In a rackmount tape robot this right-hand rail guides and drives a sled, and guides and locks a magazine; 4,000 a year, indoors. From the middle of the sheet-metal tray's front edge, underside (x right, y back, z up; the unit's face is at y -20), it stands on the floor at z 1 over five posts, 4.2 mm thick and ending at z 8, at x 110, y 36, 140, 235, 380 and 515. The sled's edge is at x 97, top z 4.3, with a ridge 1.6 mm wide up to z 5.7; its ends stop at y 22 and 523, and its 14-tooth, module 1 pinion runs with its axis at x 85, from y 169 to 522, z 4.7 to 10.7. The magazine's 2.2 mm runner slides at x 122.8, z 8.5, and ends at y 496, as does its deck, from x 106 outward at z 16.5 to 18.5, which the rail stops; a sprung pawl pivoting at x 111, y 270 holds it against 150 N, and a release rod comes from behind at x 103, z 11. A sensor that sees the magazine is screwed on at x 110.5, y 489, z 10.5. The front panel's cable runs under the rail at x 103 and comes up at its front end.

Rack, sled guide, magazine track and pawl seat all have to agree in position, so they are one moulding. Glass-filled PBT takes up little water and holds the rack's pitch. The post at y 235 fixes the rail; the other four holes are slots with 1.2 mm of slip either way, for shrinkage and heat. The posts take the screws' pressure, so the rail can slide.

A groove leaves the sled's ridge 0.15 mm on each side, and a lip 0.3 mm above the plate holds the sled down. Blocks at both ends stop it. The 117 teeth reach past the pinion's travel at both ends.

On top, two walls 3 mm high leave the runner 0.3 mm a side and flare at the front to catch it. A pull tries to turn the pawl further in, and a 3 x 8 mm post stops its stub: 150 x 12.9 / 12.5 = 155 N, about 26 MPa at the post's root. A fork locates the release rod's head.

The part in FreeCAD (millimetres):

```python
"""Rack rail."""

from math import pi, radians, tan
import FreeCAD as App
import Part
from FreeCAD import Vector

T = 1
WALL = 2
PILOT = 2.3
SMALL_PILOT = 1.8
STANDOFF_FIT = 4.3
SLOT_PITCH = 115
FIRST_SLOT = 88
SLOTS = [FIRST_SLOT + k * SLOT_PITCH for k in range(4)]
AISLE = 106
DECK = 18.5
MAG_L = 496
RUNNER = 122.8
MAG_WALL = 2.2
MODULE = 1
PINION_Z = 14
BACKLASH = 0.2
PINION_R = MODULE * PINION_Z / 2
SLED_Y, SIDESTEP, SLED_X, SLED_ENDS, SLED_Z = SLOTS[1], 4, 97, (-62, 86), (2.3, 4.3)
TRAVEL = (SLOTS[0] - SIDESTEP - SLED_Y, SLOTS[-1] + SIDESTEP - SLED_Y)
RACK_LINE, RAIL_Y, RAIL_TOP, PLAY, GUIDE_PLAY, TRACK_H, FUNNEL = 92, (19.5, 527), 8.5, 0.3, 0.15, 3, (6, 2)
RACK_ROOT, RAIL_UNDER, RAIL_OUT = RACK_LINE + 1.25 * MODULE, RAIL_TOP - 2.5, RUNNER + MAG_WALL + PLAY + WALL
RAIL_SCREWS, RAIL_DATUM, RAIL_SLIP, SCREW_SEAT = [(110, y) for y in (36, 140, 235, 380, 515)], 235, 1.2, 8
SLED_SHAFT = (RACK_LINE - PINION_R, 85)
PIVOT_D, LEVER_T, LEVER_LIFT, STOP_D, STOP_AT = 6.5, 3, 1, 3, (4, -12.5)
LATCH_AT = (111, 270)
LATCH_SWING = 7
LATCH_EYE = (9, 0)
PAWL = 40
SPRING_L = 19
EYE = 2.5
RELEASE_X = 103
RELEASE_HEAD = (4.6, 1.5)
LEVER_Z = RAIL_TOP + LEVER_LIFT
RELEASE_Y, RELEASE_Z = LATCH_AT[1] + 3.5, LEVER_Z + LEVER_T / 2
RAIL_SENSOR = (110.5, MAG_L - 7)
SEAT_H = 2
SIDES = (1, -1)  # right, left


def rect(x0, x1, y0, y1):
    return [(x0, y0), (x1, y0), (x1, y1), (x0, y1)]


def window(x, y, w, h):
    return rect(x - w / 2, x + w / 2, y - h / 2, y + h / 2)


def disc(x, y, d, z0, z1, draft=0, angle=360):
    """A disc of d at level z0, extruded to z1; an angle of 180 leaves the half towards +y."""
    height, foot = abs(z1 - z0), Vector(x, y, min(z0, z1))
    if not draft:
        return Part.makeCylinder(d / 2, height, foot, Vector(0, 0, 1), angle)
    wide, narrow = d / 2, d / 2 - height * tan(radians(draft))
    lower, upper = (wide, narrow) if z1 > z0 else (narrow, wide)
    return Part.makeCone(lower, upper, height, foot, Vector(0, 0, 1), angle)


def obround(x, y, d, slip, z0, z1, draft=0):
    """A hole of d that lets a pin move by slip either way along y."""
    if not slip:
        return disc(x, y, d, z0, z1, draft)
    r0 = d / 2
    r1 = r0 - abs(z1 - z0) * tan(radians(draft))
    section = [(x - r0, z0), (x + r0, z0), (x + r1, z1), (x - r1, z1), (x - r0, z0)]
    face = Part.Face(Part.makePolygon([Vector(px, y - slip, pz) for px, pz in section]))
    middle = face.extrude(Vector(0, 2 * slip, 0))
    end = disc(x, y + slip, d, z0, z1, draft, 180)
    other = end.rotated(Vector(x, y, 0), Vector(0, 0, 1), 180)
    return middle.fuse([end, other]).removeSplitter()


def prism(outline, z0, z1, draft=0):
    """The outline at level z0, extruded to z1; it narrows by the draft on the way.

    An outline with a draft has to be convex.
    """
    rise = Vector(0, 0, z1 - z0)
    base = [Vector(x, y, z0) for x, y in outline]
    if not draft:
        return Part.Face(Part.makePolygon(base + base[:1])).extrude(rise)
    inset = abs(z1 - z0) * tan(radians(draft))
    end = []
    for k, p in enumerate(base):
        a = (base[k - 1] - p).normalize()
        b = (base[(k + 1) % len(base)] - p).normalize()
        end.append(p + (a + b) * (inset / a.cross(b).Length) + rise)
    loops = [base, end] + [[base[k - 1], base[k], end[k], end[k - 1]] for k in range(len(base))]
    faces = [Part.Face(Part.makePolygon(loop + loop[:1])) for loop in loops]
    return Part.makeSolid(Part.makeShell(faces))


def round_corners(solid, radius):
    """Fillets the upright edges."""
    upright = [e for e in solid.Edges if abs(e.Vertexes[0].Z - e.Vertexes[-1].Z) > 0.1]
    return solid.makeFillet(radius, upright)


def rack_teeth(middle, first, count):
    """Rack teeth along y, on the pitch line x = RACK_LINE, that point to -x."""
    half = lambda x: (pi * MODULE - BACKLASH) / 4 + x * tan(radians(20))
    tip, root = -MODULE, 1.25 * MODULE
    points = []
    for y in (middle + (first + k) * pi * MODULE for k in range(count)):
        points += [
            (RACK_LINE + root, y - half(root)),
            (RACK_LINE + tip, y - half(tip)),
            (RACK_LINE + tip, y + half(tip)),
            (RACK_LINE + root, y + half(root)),
        ]
    back = RACK_LINE + root + WALL / 2
    return points + [(back, points[-1][1]), (back, points[0][1])]


def rail_holes(d, z0, z1, draft=0):
    """The middle hole places the rail; the others let it grow."""
    return [obround(x, y, d, RAIL_SLIP * (y != RAIL_DATUM), z0, z1, draft) for x, y in RAIL_SCREWS]


under, lip, root, edge = RAIL_UNDER, SLED_Z[1] + PLAY, RACK_ROOT, SLED_X + GUIDE_PLAY

rail = prism(rect(root, RAIL_OUT + FUNNEL[1], *RAIL_Y), under, RAIL_TOP)
rail = rail.fuse(prism(rect(root, root + WALL, *RAIL_Y), under, lip))
for x in (edge, RAIL_OUT - WALL):
    rail = rail.fuse(prism(rect(x, x + WALL, *RAIL_Y), under, T, 0.5))
for end, way in zip((0, 1), (-1, 1)):  # the sled's stops
    y = SLED_Y + TRAVEL[end] + SLED_ENDS[end]
    rail = rail.fuse(prism(rect(root + 0.2, edge + 1, y, y + way * WALL), under, T, 0.5))
rail = rail.fuse(prism(rack_teeth(SLED_Y + SLED_SHAFT[1], -40.5, 117), lip, RAIL_TOP))

for boss in rail_holes(8.6, under, T, 0.5):
    rail = rail.fuse(boss)
for hole in rail_holes(STANDOFF_FIT, RAIL_TOP, T):
    rail = rail.cut(hole)
rail = rail.cut(prism(rect(edge + WALL + 1, AISLE, RAIL_Y[0], RAIL_Y[0] + 7), under, RAIL_TOP))  # the panel's cable comes up here

nose, pawl = RAIL_Y[0] + 3, LATCH_AT[1] + PAWL
bend = nose + 24
for x, s, flare, gap, end in (
    (RUNNER - PLAY, -1, FUNNEL[0], LATCH_AT[1] - 28, RAIL_SENSOR[1] - 5),
    (RAIL_OUT - WALL, 1, FUNNEL[1], pawl - 8, MAG_L),
):  # the magazine's track, with a funnel
    # the slanted and the straight leg run into each other at the bend
    reach = WALL * (bend - nose) / flare
    slanted = [(x + s * flare, nose), (x, bend), (x, bend + reach), (x + s * (flare + WALL), nose)]
    straight = [(x, bend), (x, gap), (x + s * WALL, gap), (x + s * WALL, bend - reach)]
    for outline in (slanted, straight, rect(x, x + s * WALL, pawl + 5, end)):
        rail = rail.fuse(prism(outline, RAIL_TOP, RAIL_TOP + TRACK_H, 0.5))

for hole in rail_holes(6.4, SCREW_SEAT, RAIL_TOP):
    rail = rail.cut(hole)

# Pivot post, both stops and the spring's post for the latch
px, py = LATCH_AT
top = RAIL_TOP + LEVER_LIFT + LEVER_T
rail = rail.fuse(disc(px, py, PIVOT_D + 2, RAIL_TOP, RAIL_TOP + LEVER_LIFT))
rail = rail.fuse(disc(px, py, PIVOT_D, RAIL_TOP, top + PLAY))
rail = rail.cut(disc(px, py, PILOT, RAIL_TOP - 3, top + PLAY))
shut = prism(window(px - STOP_AT[0], py + STOP_AT[1] - 2.5, STOP_D, 8), RAIL_TOP, top - 1)
rail = rail.fuse(round_corners(shut, 1))  # bears the pull on the lever's hook
stop = round_corners(prism(window(EYE + WALL / 2, STOP_AT[1], WALL, 5), RAIL_TOP, top - 1), 0.8)  # flat, so that the spring passes beside it
rail = rail.fuse(stop.rotated(Vector(0, 0, 0), Vector(0, 0, 1), LATCH_SWING).translated(Vector(px, py, 0)))
rail = rail.fuse(disc(px + LATCH_EYE[0], py - EYE - SPRING_L - STOP_D / 2, STOP_D, RAIL_TOP, top + 1, 0.5))

y = RELEASE_Y + RELEASE_HEAD[1]
for s in SIDES:  # the fork that the release rod's head rests against
    rail = rail.fuse(prism(rect(RELEASE_X + s * 1.6, RELEASE_X + s * 3.4, y, y + 3), RAIL_TOP, RELEASE_Z + 2, 0.5))

rail = rail.fuse(prism(rect(AISLE + 2, RUNNER - 2, MAG_L, MAG_L + 2.5), RAIL_TOP, DECK, 0.5))  # the magazine's stop
for x in (AISLE + 2, RUNNER - 4):
    rail = rail.fuse(prism(rect(x, x + WALL, MAG_L + 1, MAG_L + 10), RAIL_TOP, DECK - 1, 0.5))

rail = rail.fuse(disc(*RAIL_SENSOR, 5, RAIL_TOP, RAIL_TOP + SEAT_H, 0.5))
rail = rail.cut(disc(*RAIL_SENSOR, SMALL_PILOT, RAIL_TOP + SEAT_H, under))

result = rail.removeSplitter()
Part.show(result)
```
